- The lifting arm of a wheeled hoist for a humanoid robot. 100 a year.
- Datum: its pivot on the mast, a 12 mm pin in a bronze bush, 16 mm outside and 49 mm long, between cheeks 50 mm apart.
- The load pin is 984 mm from the pivot. On the line between them, 177 mm out and 11 mm below it, is the ram's pin.
- Both pins sit in lugs welded under the boom, 50 mm from its axis.
- The mast's capped top is 46 mm below the pivot, and the boom swings about 90° over it.
- Fully raised, the robot's head reaches 120 mm behind the load pin and to 240 mm below it.
- Load: 1,470 N at the load pin, worst with that pin level with the pivot.

The cheeks settle the outside: 48.3 mm is a standard tube that just passes between them. The load's moment is greatest at the ram's lug, 1,470 N on 818 mm, or 1,203 N m. With a 5 mm wall in S355 that gives 180 MPa, half the yield stress. A 42.4 × 4 tube would stand at over 280.

One bend of 34° takes the tube up first and outward after. Behind the load pin it runs higher than a straight tube between the same pins would, and leaves more room over the robot's head. The radius is 300 mm, six times the diameter, so the tube hardly flattens.

The tail ends 30 mm behind the pivot. Its corner sweeps a radius of 39 mm, or 42 with an end plug, and clears the mast's top. The cross hole for the bush is drilled and reamed in a jig after bending.

The part in FreeCAD (millimetres):

```python
"""Boom. The middle of its tail's end is the origin; the pivot lies at x = 30, and z is up."""

import math
import FreeCAD as App
import Part
from FreeCAD import Vector

BOOM_D = 48.3
BOOM_WALL = 5
BOOM_TAIL = 30
BOOM_BEND = 34
BOOM_R = 300
BOOM_FIRST = 635
BOOM_LAST = 255
BOOM_BUSH = (16, 49)

X = Vector(1, 0, 0)
Y = Vector(0, 1, 0)


def make_boom():
    straight = BOOM_TAIL + BOOM_FIRST
    turn = math.radians(BOOM_BEND)
    centre = Vector(straight, 0, -BOOM_R)

    circles = [Part.Wire(Part.makeCircle(r, Vector(0, 0, 0), X)) for r in (BOOM_D / 2, BOOM_D / 2 - BOOM_WALL)]
    ring = Part.makeFace(circles, "Part::FaceMakerBullseye")
    bend_start = ring.translated(Vector(straight, 0, 0))
    bend_end = bend_start.rotated(centre, Y, BOOM_BEND)

    first = ring.extrude(Vector(straight, 0, 0))
    bend = bend_start.revolve(centre, Y, BOOM_BEND)
    last = bend_end.extrude(Vector(math.cos(turn), 0, -math.sin(turn)) * BOOM_LAST)
    boom = first.multiFuse([bend, last]).removeSplitter()

    bore = Part.makeCylinder(BOOM_BUSH[0] / 2, BOOM_BUSH[1], Vector(BOOM_TAIL, -BOOM_BUSH[1] / 2, 0), Y)
    return boom.cut(bore)


result = make_boom()
Part.show(result)
```
